First gear on the motor of a toy's wheel drive. Distances are along the shaft from the motor's front face.

1. The shaft is 2 mm, knurled, and ends at 9.5. The motor's nose reaches 1.6.
2. It drives an acetal wheel of 30 teeth, module 0.5, 20°, with a profile shift of -0.3, at a centre distance of 10 mm. The wheel's teeth lie from 2.1 to 4.3.
3. The ratio is 3:1.
4. It runs at 9,000 rpm with 1 mN m, and up to 2.3 mN m for a second when the wheels jam.
5. It must not slip on the shaft, and should be quiet.
6. Greased, in a closed case, 200,000 a year.

A ratio of 3:1 to 30 teeth gives 10 teeth, and at 20° so few would be undercut and weak. I shift the profile out by 0.3, which removes most of the undercut, matches the wheel's -0.3 and keeps the centres at 10 mm.

The load is small: 2.3 mN m at a radius of 2.5 mm is 0.9 N on a tooth. So moulded acetal does, and runs more quietly than brass. At this number a mould is also far cheaper than cutting teeth.

The bore is 1.95 mm, 0.05 under the shaft, and the knurl bites into it. Between bore and tooth roots there is 1 mm of material. A small lead-in at the bore helps the press.

The face is 3.2 mm wide against the wheel's 2.2, so the mesh stays full if the pinion is pressed on a little short or long. The gate is on the face away from the motor.

CAD program (CadQuery, mm):

```python
"""Motor pinion. z = 0 is its end toward the motor, with the lead-in, and sits 1.9 from the motor's front face."""

import math
import cadquery as cq

GEAR_PIN_D = 2
PRESS = 0.1
MODULE = 0.5
PINION_TEETH = 10
SHIFT = 0.3
BACKLASH = 0.08
MOTOR_PINION_FACE = 3.2


def slope(degrees):
    return math.tan(math.radians(degrees))


def polar(r, degrees):
    return r * math.cos(math.radians(degrees)), r * math.sin(math.radians(degrees))


def teeth(module, count):
    """The outline of an involute gear of 20 degrees, with a tooth on +X. Pinions are shifted out, wheels as far in."""
    shift, pitch = (SHIFT if count == PINION_TEETH else -SHIFT), module * count / 2
    base, root, tip = pitch * math.cos(math.radians(20)), pitch + module * (shift - 1.25), pitch + module * (shift + 0.95)

    def involute(r):
        a = math.acos(min(base / r, 1))
        return math.tan(a) - a

    def half(r):
        return math.degrees((module * (math.pi / 2 + 2 * shift * slope(20)) - BACKLASH / 2) / (2 * pitch) + involute(pitch) - involute(r))

    low = max(base, root + 0.2 * module)
    radii, step = (low, (low + tip) / 2, tip), 360 / count
    foot = min(half(low) + 0.04 * step, 0.46 * step)
    gear = cq.Workplane("XY").moveTo(*polar(root, -foot))
    for k in range(count):
        middle = k * step
        up, down = ([polar(r, middle + s * half(r)) for r in radii] for s in (-1, 1))
        if k:
            gear = gear.lineTo(*polar(root, middle - foot))
        gear = (
            gear.lineTo(*up[0])
            .threePointArc(up[1], up[2])
            .lineTo(*down[2])
            .threePointArc(down[1], down[0])
            .lineTo(*polar(root, middle + foot))
        )
    return gear.close()


bore_d = GEAR_PIN_D - PRESS / 2
lead = 0.15

result = (
    teeth(MODULE, PINION_TEETH)
    .extrude(MOTOR_PINION_FACE)
    .faces("<Z")
    .workplane(origin=(0, 0, 0))
    .cskHole(bore_d, bore_d + 2 * lead, 90)
)
```
